We need the glossy black face of a small toy robot, on which eyes are printed later. It fills an opening in the front of a silver-painted ABS head with a 1.5 mm wall.

Take the head's centre as datum, x sideways, z up. The skin is 14 mm ahead at the middle. At x its half height is 16.1·√(1 − (x/18.5)²). It curves as a superellipse, exponent 2.7 across and 2.5 up.

The opening's edge meets the skin at (x, z) = (0, 9.9), (±5.9, 9.5), (±10.3, 8.2), (±13.9, 6.2), (±16.6, 3.3), (±17.8, −0.6), (±17, −4), (±14.7, −7.2), (±11, −10.1), (±6.6, −12.2), (0, −13.2). Its walls aim at the datum, so it narrows inward. The face goes in from the front and must not come out when the toy falls 0.8 m. Yearly need: 200,000.

A glossy face that can be printed wants a clean moulded surface, so this is a piece of its own in black ABS, bonded into the ABS head. Only the bond keeps it from coming out forward, so a plug masks its seat while the head is painted, and the cement joins bare ABS to bare ABS.

Its edge follows the same cone as the opening. The piece wedges in from the front and can't fall through, and the cone sets its depth without a separate ledge. The cone is also the draft: the mould parts on it, and the gate sits on that edge at the bottom, which the head hides. The gate has a notch there, 3 mm wide and 0.3 mm deep. The opening's wall lies 54° off the way in, so on a plain edge a stub of 0.2 mm would lift the piece by 0.2 / sin 54° = 0.25 mm. In the notch it stays about 0.1 mm clear of the wall. The notch is open to the back, so that the mould can draw it, and ends 0.5 mm short of the front surface, so that it doesn't show.

The front surface lies 0.25 mm under the head's skin. A small error in depth then shows as a slightly different step, not as an edge that stands proud and catches a fingernail. The wall is 1.2 mm in the middle and grows smoothly to about 1.4 mm at the upper edge and 1.55 mm at the lower. It has no sudden thick spot that would sink and mark the gloss, and the gate at the bottom feeds the thickest part first. No ribs or pins stand behind it for the same reason.

CAD program (FreeCAD, mm):

```python
"""Visor."""

import math
import FreeCAD as App
import Part
from FreeCAD import Vector

FRONT, REAR = -1, 1  # the head's two halves, whose seam is the plane y = 0; the face looks toward -y
LEAN = 1.5  # degrees by which a skin leans in from its seam
RIB = 1.2  # the visor's wall, in the middle
PAST = 1.3  # how far a shell's hollow reaches over the seam
HEAD_HALF_W = 18.5
HEAD_HALF_H = 16.1
HEAD_DEPTH = {FRONT: 14, REAR: 15}
HEAD_FULL = {FRONT: (2.7, 2.5), REAR: (2.1, 2.1)}  # from above and from the side; 2 would be an ellipse
VISOR = [(0, 9.9), (5.9, 9.5), (10.3, 8.2), (13.9, 6.2), (16.6, 3.3), (17.8, -0.6), (17, -4), (14.7, -7.2), (11, -10.1), (6.6, -12.2), (0, -13.2)]  # its rim, (x, z)
VISOR_SUNK = 0.25
NOTCH_W, NOTCH_DEPTH, NOTCH_SET = 3, 0.3, 0.9  # for the gate; set back from the opening's rim, which leaves 0.5 of the edge in front


def tan(degrees):
    return math.tan(math.radians(degrees))


def half_section(z, half_w, depth, full, y=0.0):
    """Half an outline at height z, from the seam at y out to depth; it leans in from the seam, for draft."""
    lean, points = tan(LEAN) * abs(depth), []
    for k in range(13):
        c, s = math.cos(k * math.pi / 12), math.sin(k * math.pi / 12)
        r = (abs(c) ** full + abs(s) ** full) ** (-1 / full)
        points.append(Vector(r * c * (half_w - lean * r * s), y + r * s * depth, z))
    ways = [Vector(-lean, way * depth, 0) * (math.pi / 12) for way in (1, -1)]
    curve = Part.BSplineCurve()
    curve.interpolate(Points=points, Parameters=[float(k) for k in range(13)],
                      InitialTangent=ways[0], FinalTangent=ways[1])
    return Part.Wire([curve.toShape(), Part.makeLine(points[-1], points[0])])


def half_loft(rows, side, full, inset=0.0, past=0.0, count=24):
    """A smooth half body through rows (z, half width, depth), inset under its skin and reaching past its seam."""
    curve = Part.BSplineCurve()
    curve.interpolate([Vector(*row) for row in rows])
    rail, sections = curve.toShape(), []
    for k in range(count + 1):
        u = rail.getParameterByLength(rail.Length * k / count)
        (z, half_w, depth), way = rail.valueAt(u), rail.tangentAt(u)
        rise, shrink = (inset * v / math.hypot(way.x, way.y) for v in (way.y, way.x))
        sections.append(half_section(z + rise, half_w - shrink, side * (depth - shrink + past), full, -side * past))
    return Part.makeLoft(sections, True, False, False, 8)


def both_halves(points):
    return [Vector(x, 0, z) for x, z in points] + [Vector(-x, 0, z) for x, z in points[-2::-1]]


def head_row(side, x):
    """Half height and depth of the head at x: an ellipse from the front, fuller from above."""
    out, full = abs(x) / HEAD_HALF_W, HEAD_FULL[side][0]
    return HEAD_HALF_H * math.sqrt(1 - out ** 2), HEAD_DEPTH[side] * (1 - out ** full) ** (1 / full)


def egg(side, inset=0.0, past=0.0):
    """One half of the head as a solid, lofted from side to side; its blunt ends lie outside the visor."""
    xs = [HEAD_HALF_W * math.sin(math.radians(a)) for a in range(-80, 81, 10)]
    body = half_loft([(x, *head_row(side, x)) for x in xs], side, HEAD_FULL[side][1], inset, past, 20)
    return body.rotated(Vector(0, 0, 0), Vector(0, 1, 0), 90)


def face_y(x, z):
    """How far the face stands before the seam at x, z."""
    (half_h, depth), full = head_row(FRONT, x), HEAD_FULL[FRONT][1]
    return depth * (1 - abs(z / half_h) ** full) ** (1 / full)


def visor_cone():
    """The visor's seat: rays from the head's centre through the visor's rim."""
    def outline(y):
        points = both_halves([(x * y / face_y(x, z), z * y / face_y(x, z)) for x, z in VISOR])
        curve = Part.BSplineCurve()
        curve.interpolate(Points=points[:-1], PeriodicFlag=True)
        return Part.Wire([curve.toShape()]).translated(Vector(0, -y, 0))
    return Part.makeLoft([outline(2), outline(30)], True, True)


def gate_notch():
    """Room for the gate's stub in the edge at the bottom, open to the back."""
    x, z = VISOR[-1]
    rim, across = Vector(x, -face_y(x, z), z), Vector(1, 0, 0)
    back = Vector(-rim.x, -rim.y, -rim.z).normalize()  # along the edge, toward the head's centre
    into = across.cross(back)  # from the edge into the visor
    corner = rim + back * NOTCH_SET - across * (NOTCH_W / 2) - into * NOTCH_DEPTH
    notch = Part.makeBox(NOTCH_W, 2 * RIB, 2 * NOTCH_DEPTH)
    notch.Placement = App.Placement(corner, App.Rotation(across, back, into))
    return notch


visor = egg(FRONT, VISOR_SUNK)
visor = visor.cut(egg(FRONT, VISOR_SUNK + RIB, PAST))
visor = visor.common(visor_cone())
visor = visor.cut(gate_notch())

result = visor
Part.show(result)
```
